Datum: table plane and yaw axis; x right, y rear; mm.
- Job: housing of a desktop robot arm, carrying its yaw bearing. It stands inside a 100 circle.
- Bearing: 32 across, 10 wide, top at 51.4. A 43 × 1.6 cover ring lies on it, with three screws on a 37.2 circle.
- Turntable turns above 55.2.
- Yaw servo, from below: body 40.4 × 20, ears from 28.6 to 31; holes (±5, 14.65), (±5, −34.85).
- Circuit board, 5 to 6.6: holes (−35.8, 11.8), (37.3, 0), (±10, 36.5); a tab at the rear, 12 wide, reaches y 43.3.
- Floor disc, 84.8 across: holes (±30.5, ±23), pads up to 4.
- USB-C at the rear, height 8.2. On the left, XT30 at 9.2 and a rocker switch, cut-out 13.5 × 8.5, at 27.
- Five leads with 9.9 × 5.75 plugs pass the top at radius 26.5 and swing 180°. Inside, a 2.5 × 1 cable tie holds them in a 7.2 bundle at (10, 25), height 27.
- Tilting load: 0.72 N m.
- 60 a year; no moulds.

With no mould allowed, the shell is printed in PETG, deck down. It is 90 mm across and 53 high, with a 2.4 mm wall and a 3 mm deck, and narrows to 80 mm at the top.

A print is not round enough for a bearing, so the seat is bored on the lathe to 31.91 mm, which grips the ring by 0.09 mm. A 2 mm lip under it takes the weight.

The leads need an arc slot 7 mm wide over 210°. It cuts the bearing housing off from the rear of the deck, so five 2.4 mm ribs tie the housing to the front wall.

The front seat for the servo's ears hangs from the deck, the rear one from the bearing housing. Bosses for board and floor are webbed to the wall. All twelve of these screw places take heat-set inserts, since the screws come out for service. The switch sits 4 mm inside the flank on a 1.5 mm panel, and the wall at the USB port is thinned to 1.2 mm.

The part in CadQuery (millimetres):

```python
"""Base shell."""

import math
import cadquery as cq

PILOT = 1.7  # for the 2 mm tapping screws
INSERT_OVER = 1  # an insert's hole is this much wider than its thread
INSERT_DEPTH = 6
LEAD_IN, SMALL_LEAD_IN = 0.5, 0.3
YAW_SERVO = dict(length=40.4, near=10.1, holes=(49.5, 10))
EAR_T = 2.4
WINDOW_PLAY = 0.25  # half the gap at each end of the servo's case
BASE_D, BASE_SIDE_H, BASE_H, DECK_D = 90, 38, 53, 80
WALL, DECK_T = 2.4, 3
ROOM_R = BASE_D / 2 - WALL
BEARING_D = 32
BEARING_W = 10
SEAT_GRIP = 0.09
RETAINER_D, RETAINER_T, RETAINER_PLAY, RETAINER_PCD, RETAINER_PILOT = 43, 1.6, 0.2, 37.2, 8  # shuts the outer ring in, flush with the deck
RETAINER_SCREWS = [(RETAINER_PCD / 2 * math.cos(math.radians(angle)), RETAINER_PCD / 2 * math.sin(math.radians(angle))) for angle in (90, 210, 330)]
BEARING_TOP = BASE_H - RETAINER_T
BEARING_Z = BEARING_TOP - BEARING_W
HOUSING_D, HOUSING_TOP_D, LIP_D, LIP_T = 39, 46, 29, 2
LIP_Z = BEARING_Z - LIP_T
RIB_T, RIB_ANGLES = 2.4, (210, 240, 270, 300, 330)
SWEEP_W, SWEEP_ANGLE = 7, 210  # arc slot in which the leads swing; it passes their plugs
SWEEP_R = (HOUSING_TOP_D + SWEEP_W) / 2
YAW_EARS_Z = 28.6
YAW_SEAT_W = 19
TIE_X, TIE_Y, TIE_Z, BUNDLE_D = 10, 25, 27, 7.2  # the leads are tied to a lug before their plugs
TIE_W = 2.5
TIE_T = 1
TIE_BAR = 2.4
TIE_PLAY = 0.5
TIE_LUG_W = 6.5
PORT_W, PORT_H, PORT_Z = 13, 4, 8.2  # takes a USB-C receptacle, 8.94 x 3.26
PORT_WALL, PORT_BAY_W, PORT_BAY_H = 1.2, 15, 11
INLET_W = 9.9
INLET_H = 5.2
INLET_PLAY = 0.8
SWITCH_X, SWITCH_Z, SWITCH_PANEL, SWITCH_PLAY, SWITCH_CUT_PLAY = -41, 27, 1.5, 1, 0.2  # stop switch, sunk in the left flank over the inlet
SWITCH_L = 15
SWITCH_W = 10.5
SWITCH_CUT_L = 13.5
SWITCH_CUT_W = 8.5
FLOOR_PAD_H = 4
BOSS_D = 8.5
FLOOR_SCREWS = [(x, y) for y in (-23, 23) for x in (-30.5, 30.5)]
BOARD_T = 1.6
BOARD_Z = 5
BOARD_SCREWS = [(-35.8, 11.8), (37.3, 0), (-10, 36.5), (10, 36.5)]
BOARD_BOSS_D = 6.5


def ear_holes(servo):
    """A servo's ear holes, round its output axis; the long end lies toward -x."""
    middle, (along, across) = servo["near"] - servo["length"] / 2, servo["holes"]
    return [(middle + x * along / 2, y) for x in (-1, 1) for y in sorted({-across / 2, across / 2})]


def slab(x, y, z):
    """The box between two limits on each axis."""
    return (
        cq.Workplane("XY")
        .box(max(x) - min(x), max(y) - min(y), max(z) - min(z), centered=False)
        .translate((min(x), min(y), min(z)))
    )


def turned(points):
    """The solid of a profile in x and z, revolved about the z axis."""
    return cq.Workplane("XZ").polyline(points).close().revolve(360, (0, 0, 0), (0, 1, 0))


def insert_hole(thread):
    """The hole for a heat-set insert, down from its lead-in at z = 0."""
    r = (thread + INSERT_OVER) / 2
    return turned([(0, 0), (r + SMALL_LEAD_IN, 0), (r, -SMALL_LEAD_IN), (r, -INSERT_DEPTH), (0, -INSERT_DEPTH)])


def webbed_boss(x, y, z, d):
    """A round boss from z up, with a web that runs outward into the wall."""
    return (
        cq.Workplane(cq.Plane(origin=(x, y, z), xDir=(x, y, 0), normal=(0, 0, 1)))
        .moveTo(0, -d / 2)
        .lineTo(BASE_D / 8, -d / 2)
        .lineTo(BASE_D / 8, d / 2)
        .lineTo(0, d / 2)
        .threePointArc((-d / 2, 0), (0, -d / 2))
        .close()
        .extrude(BASE_H - z)
    )


YAW_EAR_SCREWS = [(-y, x) for x, y in ear_holes(YAW_SERVO)]

ears_top = YAW_EARS_Z + EAR_T
cone_in = WALL * math.hypot(1, (BASE_D - DECK_D) / 2 / (BASE_H - BASE_SIDE_H))
room_top_r = DECK_D / 2 + (BASE_D - DECK_D) / 2 * DECK_T / (BASE_H - BASE_SIDE_H) - cone_in
outside = turned([(0, 0), (BASE_D / 2, 0), (BASE_D / 2, BASE_SIDE_H), (DECK_D / 2, BASE_H), (0, BASE_H)])
room = turned([(0, 0), (ROOM_R, 0), (ROOM_R, BASE_SIDE_H), (room_top_r, BASE_H - DECK_T), (0, BASE_H - DECK_T)])
near = YAW_SERVO["near"] + 2 * WINDOW_PLAY
far = YAW_SERVO["near"] - YAW_SERVO["length"] - 2 * WINDOW_PLAY
shell = outside.cut(room)

# bearing housing and its ribs
for angle in RIB_ANGLES:
    rib = slab((0, BASE_D / 2), (-RIB_T / 2, RIB_T / 2), (LIP_Z, BASE_H))
    shell = shell.union(rib.rotate((0, 0, 0), (0, 0, 1), angle))
housing = cq.Solid.makeCone(HOUSING_D / 2, HOUSING_TOP_D / 2 - SMALL_LEAD_IN, BASE_H - DECK_T - LIP_Z, cq.Vector(0, 0, LIP_Z))
shell = shell.union(cq.Workplane(obj=housing))

# seats for the yaw servo's ears
seat_x, seat_z = (-YAW_SEAT_W / 2, YAW_SEAT_W / 2), (ears_top, BASE_H)
front_seat = (
    cq.Workplane("XY", origin=(0, 0, ears_top))
    .circle(HOUSING_D / 2 - SMALL_LEAD_IN)
    .extrude(BASE_H - ears_top)
    .intersect(slab(seat_x, (near, HOUSING_D), seat_z))
)
shell = shell.union(front_seat).union(slab(seat_x, (-BASE_D / 2, far), seat_z))

# bosses for floor and board, webbed to the wall
for points, d, z in ((FLOOR_SCREWS, BOSS_D, FLOOR_PAD_H), (BOARD_SCREWS, BOARD_BOSS_D, BOARD_Z + BOARD_T)):
    for x, y in points:
        shell = shell.union(webbed_boss(x, y, z, d))

# lug for the cable tie, on a board boss
bar_y = TIE_Y + BUNDLE_D / 2
lug_z = (TIE_Z - BUNDLE_D / 2, TIE_Z + BUNDLE_D / 2)
tie_w, tie_y = TIE_W + TIE_PLAY, bar_y + TIE_BAR
lug = slab((TIE_X - TIE_LUG_W / 2, TIE_X + TIE_LUG_W / 2), (bar_y, BOARD_SCREWS[-1][1]), lug_z).cut(
    slab((TIE_X - tie_w / 2, TIE_X + tie_w / 2), (tie_y, tie_y + TIE_T + TIE_PLAY), lug_z)
)
shell = shell.union(lug)

# boss behind the stop switch, sloped toward the deck
bay_l, bay_w = SWITCH_L + 2 * SWITCH_PLAY, SWITCH_W + 2 * SWITCH_PLAY
inner, low, high = SWITCH_X + SWITCH_PANEL, SWITCH_Z - bay_l / 2 - SWITCH_PANEL, SWITCH_Z + bay_l / 2 + SWITCH_PANEL
switch_boss = (
    cq.Workplane("XZ")
    .polyline([(-BASE_D / 2, low), (inner, low), (inner, high), (-BASE_D / 2, high + inner + BASE_D / 2)])
    .close()
    .extrude(bay_w / 2 + SWITCH_PANEL, both=True)
)
shell = shell.union(switch_boss).intersect(outside)

# the retainer's recess, the bearing seat with its lead-in and lip, and the slope above the rear seat
seat, recess = (BEARING_D - SEAT_GRIP) / 2, RETAINER_D / 2 + RETAINER_PLAY
shell = shell.cut(
    turned([
        (0, BASE_H), (0, LIP_Z - LIP_D / 2 + near), (near, LIP_Z - LIP_D / 2 + near), (LIP_D / 2, LIP_Z), (LIP_D / 2, BEARING_Z), (seat, BEARING_Z),
        (seat, BEARING_TOP - LEAD_IN), (seat + LEAD_IN, BEARING_TOP), (recess, BEARING_TOP), (recess, BASE_H),
    ])
)
shell = shell.cut(
    cq.Workplane("XY", origin=(0, 0, BEARING_TOP)).pushPoints(RETAINER_SCREWS).circle(PILOT / 2).extrude(-RETAINER_PILOT)
)
sweep_in, sweep_out = SWEEP_R - SWEEP_W / 2, SWEEP_R + SWEEP_W / 2
end_x, end_y = math.sin(math.radians(SWEEP_ANGLE / 2)), math.cos(math.radians(SWEEP_ANGLE / 2))
sweep_slot = (
    cq.Workplane("XY", origin=(0, 0, BASE_H))
    .moveTo(sweep_out * end_x, sweep_out * end_y)
    .threePointArc((0, sweep_out), (-sweep_out * end_x, sweep_out * end_y))
    .tangentArcPoint((-sweep_in * end_x, sweep_in * end_y), relative=False)
    .threePointArc((0, sweep_in), (sweep_in * end_x, sweep_in * end_y))
    .tangentArcPoint((sweep_out * end_x, sweep_out * end_y), relative=False)
    .close()
    .extrude(-DECK_T)
)
shell = shell.cut(sweep_slot)

# the port, and the bay behind it for the board's tab
shell = shell.cut(slab((-PORT_W / 2, PORT_W / 2), (ROOM_R - WALL, BASE_D / 2), (PORT_Z - PORT_H / 2, PORT_Z + PORT_H / 2)))
port_bay = (
    cq.Workplane("XY")
    .circle(BASE_D / 2 - PORT_WALL)
    .extrude(PORT_BAY_H)
    .intersect(slab((-PORT_BAY_W / 2, PORT_BAY_W / 2), (ROOM_R - 1, BASE_D), (0, PORT_BAY_H)))
)
shell = shell.cut(port_bay)

# the way in for the supply plug; bay and cut-out for the stop switch
inlet = (
    cq.Workplane("YZ", origin=(-BASE_D / 2, 0, BOARD_Z + BOARD_T + INLET_H / 2))
    .rect(INLET_W + 2 * INLET_PLAY, INLET_H + 2 * INLET_PLAY)
    .extrude(2 * WALL)
    .edges("|X")
    .fillet(INLET_PLAY)
)
switch_bay = (
    cq.Workplane("YZ", origin=(-BASE_D / 2, 0, SWITCH_Z))
    .rect(bay_w, bay_l)
    .extrude(BASE_D / 2 + SWITCH_X)
    .edges("|X")
    .fillet(SWITCH_PLAY)
)
switch_cut = cq.Workplane("XY", origin=(SWITCH_X, 0, SWITCH_Z)).box(2 * SWITCH_PANEL, SWITCH_CUT_W, SWITCH_CUT_L + SWITCH_CUT_PLAY)
shell = shell.cut(inlet).cut(switch_bay).cut(switch_cut)

# holes for heat-set inserts
for points, thread, z in ((FLOOR_SCREWS, 3, FLOOR_PAD_H), (BOARD_SCREWS, 2.5, BOARD_Z + BOARD_T), (YAW_EAR_SCREWS, 3, ears_top)):
    hole = insert_hole(thread).rotate((0, 0, 0), (1, 0, 0), 180)
    for x, y in points:
        shell = shell.cut(hole.translate((x, y, z)))

result = shell
```
